A drone's frame is two thin plates held apart by walls. This is the long wall on its left side, one per aircraft, 100 a year. Datum: the middle of the wall's outer face; distances along it count rearward.

- The plates' inner faces are 52 mm apart. Each is screwed to the wall with M3 screws at -161, -50, 50 and 161 mm, on a line 5 mm in from the outer face.
- The lower screws at ±50 also carry a radiator bracket.
- A coolant column's clamp bears on the outer face. Two M4 screws from inside hold it, at -39 and -1 mm, at mid-height.
- At full throttle the frame bends by up to 288 N m. The wall must keep the plates apart and stop their edges from buckling.
- Neighbouring blocks leave 334 mm of length for a wall up to 10 mm thick.
- Rain reaches the outside. Every gram flies.

M3 threads on a line 5 mm in from the face need about 10 mm of thickness; the rest of the wall needs far less. So I take 10 mm flat bar of 6061, 332 mm long and 52 mm high, and mill three pockets from the inner side.

They leave a 2 mm web at the outer face, 2 mm flanges along both plates and full-depth ribs at the screws. The inner ribs are 8 mm wide, which puts 2.5 mm of metal beside each M3 thread. The wall weighs about 0.16 kg; solid bar would weigh 0.47 kg.

The web stays closed, so it keeps rain out and gives the column's clamp a flat seat. Its two screws pass plain 4.5 mm holes in the middle pocket, with room for their heads. The pockets' 6 mm corner radii allow a stout cutter. Two set-ups and a tapping jig for the edges finish the part. A bent channel would save machining, but would need a press nut for each of the plates' screws.

The part in build123d (millimetres):

```python
"""Left rail."""

from build123d import *

Y = Vector(0, 1, 0)
Z = Vector(0, 0, 1)
BOTH = (-1, 1)
CUT = Mode.SUBTRACT
PITCH = {3: 0.5, 4: 0.7, 5: 0.8, 6: 1.0}  # ISO metric coarse
CLEAR = {3: 3.4, 4: 4.5, 5: 5.5, 6: 6.6}


def plain(at, along, d, depth, **more):
    return {"at": tuple(Vector(at)), "along": tuple(along), "d": d, "depth": depth, **more}


def tapped(at, along, size, depth, pitch=None):
    lead = pitch or PITCH[size]
    return plain(at, along, round(size - lead, 2), depth + 3 * lead, tap=size, tap_depth=depth, **({"pitch": pitch} if pitch else {}))


CORE_H = 52
RAIL_T, RAIL_WEB, RAIL_FLANGE, RAIL_RIB, RAIL_CORNER = 10, 2, 2, 8, 6  # pockets
SIDE_RAIL_L, SIDE_RAIL_SCREWS = 332, (-161, -50, 50, 161)
COLUMN_AT = (-248, -20)
COLUMN_CLAMP_SCREWS = (-19, 19)


def rod(start, along, d, length, mode=Mode.ADD):
    with Locations(Plane(origin=start, z_dir=along)):
        Cylinder(d / 2, length, align=(Align.CENTER, Align.CENTER, Align.MIN), mode=mode)


def slab(x0, x1, y0, y1, z0, z1, radius=0, mode=Mode.ADD):
    """A block between these faces, its upright edges rounded."""
    with BuildSketch(Plane.XY.offset(min(z0, z1))) as plan:
        with Locations(((x0 + x1) / 2, (y0 + y1) / 2)):
            RectangleRounded(abs(x1 - x0), abs(y1 - y0), radius) if radius else Rectangle(abs(x1 - x0), abs(y1 - y0))
    extrude(plan.sketch, abs(z1 - z0), dir=Z, mode=mode)


def drill(holes):
    for hole in holes:
        rod(hole["at"], hole["along"], hole["d"], hole["depth"], CUT)
        if "tap" in hole:
            rod(hole["at"], hole["along"], hole["tap"], hole["tap_depth"], CUT)
        if "countersink" in hole:
            with Locations(Plane(origin=hole["at"], z_dir=hole["along"])):
                Cone(hole["countersink"] / 2, hole["d"] / 2, (hole["countersink"] - hole["d"]) / 2, align=(Align.CENTER, Align.CENTER, Align.MIN), mode=CUT)


def rail_pockets(screws):
    """From and to of the pockets between a rail's screw ribs."""
    return [(a + RAIL_RIB / 2, b - RAIL_RIB / 2) for a, b in zip(screws, screws[1:])]


def rail_holes(screws):
    return [tapped((x, s * CORE_H / 2, RAIL_T / 2), -s * Y, 3, 8) for s in BOTH for x in screws]


def web_holes(points, d):
    return [plain((x, y, RAIL_WEB), -Z, d, RAIL_WEB) for x, y in points]


LEFT_RAIL_HOLES = web_holes([(COLUMN_AT[1] + y, 0) for y in COLUMN_CLAMP_SCREWS], CLEAR[4])
length = SIDE_RAIL_L
screws = SIDE_RAIL_SCREWS
holes = LEFT_RAIL_HOLES

with BuildPart() as wall:
    slab(-length / 2, length / 2, -CORE_H / 2, CORE_H / 2, 0, RAIL_T)
    for start, end in rail_pockets(screws):
        slab(start, end, RAIL_FLANGE - CORE_H / 2, CORE_H / 2 - RAIL_FLANGE, RAIL_WEB, RAIL_T, RAIL_CORNER, CUT)
    drill([*rail_holes(screws), *holes])

result = wall.part
```
